We need the outer half of a split idler wheel for a small tracked robot; 100 a year. Measure from the wheel's middle plane, outward.

- The inner half is given. Its spigot, 13.8 mm across and 2.5 long, enters your half at the middle plane, and the two are joined for good.
- A 624 bearing (13 x 5 mm) sits from 5.5 to 10.5. A sleeve, 9 mm across, keeps it apart from the inner half's bearing; the sleeve must set that distance, not the wheel.
- The track's links are flat inside: round the wheel their inner faces lie 24.64 from the axis at mid-link and 24.94 at the pins. Guide horns, 4 wide and 3.5 high, pass along the middle plane.
- The track's outer edge is at 16.2; stay inside it.

The wheel turns at about 350 rpm and takes up to 60 N radially, shared by both halves. Use is indoors and dry.

A hundred wheels a year don't pay for a mould, so this is printed in ABS, standing on its outer face. Rim and bearing seat then rise upright.

The rim has a radius of 24.6 and runs from 3.5 to 15.5 mm. With the other half it leaves a 7 mm groove for the 4 mm horns. Six 1.6 mm spokes join it to an 18 mm boss.

Printed bores scatter, so the bearing is held by six small crush ribs at 12.92 mm, with relief between them. The seat's ledge lies at 5.2, which is 0.3 behind the bearing, so the bearing stops on the sleeve. Behind the ledge the bore narrows at 45 degrees and needs no support.

The socket for the spigot is 14 mm across and 2.7 deep, which leaves 0.2 for cement both ways.

The part in FreeCAD (millimetres):

```python
"""Idler outer half."""

import FreeCAD as App
import Part
from FreeCAD import Vector

PUSH_PLAY, BED_CHAMFER = 0.2, 0.4  # of a printed piece that is pushed on; at the edges that lie on the printer's bed
WHEEL_WALL, BOSS_R = 2, 9
IDLER_R, IDLER_HALF_W = 24.6, 15.5
IDLER_GROOVE, SPOKES, SPOKE, NECK_BORE_R, SPIGOT_R, SPIGOT_H = 7, 6, 1.6, 4.8, 7, 2.5  # the track's guide horns run in the groove between the halves
SOCKET_H = SPIGOT_H + PUSH_PLAY
BEARING_D = 13
BEARING_W = 5
SEAT_L = 3
BEARING_Z, SHOULDER_LEDGE = IDLER_GROOVE / 2 + WHEEL_WALL, 0.3  # where the bearing begins; how far the ledge reaches in behind its outer ring, before the bore narrows at 45 degrees
PRESS = 0.08  # interference of the bearings on their crush ribs
CRUSH_RIBS, CRUSH_RIB, BEARING_FLOAT = 6, (1, 0.3), 0.3  # wide, high; the room under the outer bearing, which stops on the sleeve


def turned(*profile):
    """A profile of (radius, z) revolved about z."""
    points = [Vector(r, 0, z) for r, z in profile]
    section = Part.Face(Part.makePolygon(points + points[:1]))
    return section.revolve(Vector(0, 0, 0), Vector(0, 0, 1), 360)


def ribs(count, thick, *profile):
    """Radial walls with a profile of (radius, z)."""
    points = [Vector(r, -thick / 2, z) for r, z in profile]
    rib = Part.Face(Part.makePolygon(points + points[:1])).extrude(Vector(0, thick, 0))
    return [rib.rotated(Vector(0, 0, 0), Vector(0, 0, 1), i * 360 / count) for i in range(count)]


def idler_half(shoulder, *neck):
    """A spoked wheel with a seat for a 624 bearing, printed on its outer face; neck is the profile of the end that meets the other half."""
    seat, low, high, rim = (BEARING_D - PRESS) / 2, IDLER_GROOVE / 2, IDLER_HALF_W, IDLER_R - WHEEL_WALL
    mouth, ledge = seat + CRUSH_RIB[1], BEARING_D / 2 - SHOULDER_LEDGE
    boss = turned(*neck, (BOSS_R, 0), (BOSS_R, high), (mouth + BED_CHAMFER, high), (mouth, high - BED_CHAMFER), (mouth, BEARING_Z + BEARING_W), (seat, BEARING_Z + SEAT_L),
                  (seat, shoulder), (ledge, shoulder), (NECK_BORE_R, shoulder - ledge + NECK_BORE_R))
    top = BEARING_Z + BEARING_W
    relief = Part.makeCylinder(mouth, top - shoulder, Vector(0, 0, shoulder))  # leaves the crush ribs
    relief = relief.cut(ribs(CRUSH_RIBS, CRUSH_RIB[0], (seat - 0.5, shoulder), (seat + 0.5, shoulder), (seat + 0.5, top), (seat - 0.5, top)))
    boss = boss.cut(relief).removeSplitter()
    spokes = ribs(SPOKES, SPOKE, (BOSS_R - 1, low), (rim + 1, low), (rim + 1, high), (BOSS_R - 1, high))
    tyre = turned((rim, low), (IDLER_R, low), (IDLER_R, high - BED_CHAMFER), (IDLER_R - BED_CHAMFER, high), (rim, high))
    return boss.multiFuse(spokes + [tyre]).removeSplitter()


result = idler_half(BEARING_Z - BEARING_FLOAT, (NECK_BORE_R, SOCKET_H), (SPIGOT_R, SOCKET_H), (SPIGOT_R, 0))
Part.show(result)
```
